One leg of a servo's moving bracket is not driven. It needs a part that lets it turn on the case and shares the side load.

- Case: a glass-filled nylon stub, 5.8 mm at its root, 5.73 at its tip and 3.1 long, rising from a flat boss.
- A screw with a 7.2 mm flange is tightened on the stub's end. It must keep the part on without clamping it.
- The bracket leg's inner face is 3.3 mm from the boss. The leg has an 8 mm centre hole and six 3.2 holes on a 14 mm circle, of which the four at 90° to each other take M3 × 5 screws from outside; the sheet is 2 mm.
- Side load up to 31 N; 180° of travel at up to 75 rpm.
- No regular lubrication. 60,000 a year.

31 N on a bore with about 2.3 mm of bearing length is 31 / (5.75 × 2.3) = 2.3 MPa. That is little enough for anodised aluminium to run straight on the nylon stub, so I add no bearing. The part is turned from 6061-T6 bar, reamed, drilled and tapped.

The bore is 6.0, which leaves 0.2 of play at the stub's root and slightly more at its drafted tip. It turns freely, at the price of a little slack before this side takes load.

A disc 20 across and 2.2 thick holds the four M3 threads. With a 9 mm hub it is 3.1 deep and stays 0.2 off the boss. The outer face has a recess 7.6 wide and 0.5 deep for the screw's flange. The flange bears on the stub's end and stands 0.3 clear of the recess floor, so it retains the horn but never clamps it.

CAD program (CadQuery, mm):

```python
"""Idler horn."""

import cadquery as cq

LEAD_IN = 0.3
HOLE_CIRCLE = 14
MOUTH_BEVEL = 0.2  # at the tapped holes
HORN_D, HORN_T, HUB_D, HORN_BEVEL = 20, 2.2, 9, 0.2
HORN_THREAD_D = 3
IDLER_BORE_D, IDLER_HUB_L = 6, 0.9
IDLER_RECESS_D, IDLER_RECESS_DEPTH = 7.6, 0.5  # under the idler screw's head


def horn(hub_l):
    """Disc, hub and four M3 holes on the 14 mm circle; the outer face is at z = 0."""
    return (
        cq.Workplane("XY")
        .circle(HORN_D / 2)
        .extrude(HORN_T)
        .edges("%CIRCLE")
        .chamfer(HORN_BEVEL)
        .faces(">Z")
        .workplane()
        .polarArray(HOLE_CIRCLE / 2, 0, 360, 4)
        .cskHole(HORN_THREAD_D, HORN_THREAD_D + 2 * MOUTH_BEVEL, 90)
        .faces(">Z")
        .workplane()
        .circle(HUB_D / 2)
        .extrude(hub_l)
        .faces(">Z")
        .edges()
        .chamfer(HORN_BEVEL)
    )


result = (
    horn(IDLER_HUB_L)
    .faces(">Z")
    .workplane()
    .cskHole(IDLER_BORE_D, IDLER_BORE_D + 2 * LEAD_IN, 90)
    .faces("<Z")
    .workplane()
    .circle(IDLER_RECESS_D / 2)
    .cutBlind(-IDLER_RECESS_DEPTH)
)
```
